Design the closure for the ends of a sealed magnetic bar. The bar's tube is 304 stainless, 25 mm outside; from its end face, a seat of 23.6 mm H7 runs 12 mm deep, with a 0.1 mm broken edge. Inside, a 23 mm stack of repelling magnets pushes outward and needs a flat stop; a 2.5 mm steel disc comes before the first magnet. Outside, the bar's end is drawn against a flat bracket by an M6 screw on the axis that enters 7.3 mm. No water may reach the magnets (IP67), even with the screw out. The second end is closed with the magnets already in place, and they must stay below 80 °C. Length without magnets catches no iron, so the stack should start within 16 mm of the bar's end. Two go in each of four bars, at 300 grates a year.

Sealing for good means a welded joint, so I turn the plug from 304 bar to match the tube. The 23.63 mm spigot is a light press fit: it centres the plug, backs the weld and holds the stack back until the seam is made. It is 11.5 mm long, so the 25 mm rim seats on the tube's end before the spigot reaches the bottom. A 0.1 mm corner radius clears the tube's broken edge, and a 0.5 mm chamfer leads the spigot in.

The rim is 3 mm thick, which keeps the seam 2 mm clear of the 1 mm outer chamfer. A laser seam of 785 J warms the 49 g plug by about 32 K, so the magnets stay cool enough.

The thread is blind, with 8 mm of full depth for the 7.3 mm screw. The drill goes to 11.5 mm for the tap's lead, which leaves about 2 mm behind a 140 degree point. Total length is 14.5 mm.

The part in CadQuery (millimetres):

```python
"""End plug. The outer face is at z = 0. The rim stops on the tube's end, and the spigot's tip stops the stack."""

import cadquery as cq

SCREW_D = 6
SCREW_PITCH = 1
ROD_D = 25
SEAT_D = 23.6  # H7, bored in each end for the plug
PLUG_L = 14.5  # leaves 2 of metal behind the drill's point
RIM_T = 3  # keeps the seam clear of the chamfer
RIM_CHAMFER = 1
SPIGOT_D = SEAT_D + 0.03  # light press fit: centres the plug, backs the seam and holds the stack until it is welded
SHOULDER_R = 0.1
LEAD_IN = 0.5
THREAD_DEPTH = 8  # full thread
TAP_DEPTH = THREAD_DEPTH + 2 * SCREW_PITCH  # with the lead of a bottoming tap
TAP_DRILL_D = SCREW_D - SCREW_PITCH
DRILL_DEPTH = TAP_DEPTH + 1.5 * SCREW_PITCH  # blind, so the rod stays sealed

spigot = cq.Workplane("XY").circle(SPIGOT_D / 2).extrude(-PLUG_L)

plug = (
    cq.Workplane("XY")
    .circle(ROD_D / 2)
    .extrude(-RIM_T)
    .union(spigot)
    .edges(cq.selectors.RadiusNthSelector(0))
    .edges(">Z")
    .fillet(SHOULDER_R)
    .faces("<Z")
    .edges()
    .chamfer(LEAD_IN)
    .faces(">Z")
    .edges()
    .chamfer(RIM_CHAMFER)
    .faces(">Z")
    .workplane(origin=(0, 0, 0))
    .hole(TAP_DRILL_D, DRILL_DEPTH)
    .faces(">Z")
    .workplane(origin=(0, 0, 0))
    .cskHole(SCREW_D, SCREW_D + 2 * LEAD_IN, 90, THREAD_DEPTH)
)

result = plug
```
